- Keeps the lower eye of a lift actuator in the middle of its fork, in the column of a standing aid.
- The fork is two upright steel plates with inner faces 72 mm apart. The eye is the end of an upright 28 mm round rod, with two flats 24 mm apart that face the plates, and sits midway.
- A 12 mm pin passes through plates, eye and this part. The pin bears in the plates, and this part must not carry it.
- The eye needs 0.3 to 0.5 mm of play on each side.
- Only light sideways rubbing from the eye; the lift's thrust goes through the pin.
- The pin is pushed in from one side when the actuator is fitted or changed, so nothing loose should have to be held in line.
- One on each side of the eye: 600 a year.

With the eye centred, each side has 24 mm to fill. A length of 23.6 leaves 0.4 of play.

Since the part carries almost nothing, it is plain S235 tube, 16 × 1.5 mm, sawn square at both ends. The 13 mm bore stands 0.5 clear of the pin all round. The pin therefore bears only in the reamed plates, and the bore needs no machining. The flats on the 28 mm rod are 14.4 mm wide, so the 16 mm outside overhangs them by 0.8 at front and rear. The 13 mm bore lies within them, so the ring still rubs on the flat all the way round.

Each spacer is welded to its plate and coated with it. When the technician changes an actuator, only the eye has to be lined up before the pin goes through. A loose ring would have to be held between the plates at the same time.

The model, in FreeCAD:

```python
"""Post spacer."""

import FreeCAD as App
import Part
from FreeCAD import Vector

POST_X = 36
END_PLAY = 0.4
SPACER = (16, 1.5)
EYE_W = 24


def spacer_length(half):
    return half - EYE_W / 2 - END_PLAY


length = spacer_length(POST_X)

outside = Part.makeCylinder(SPACER[0] / 2, length)
bore = Part.makeCylinder(SPACER[0] / 2 - SPACER[1], length)

result = outside.cut(bore)
Part.show(result)
```
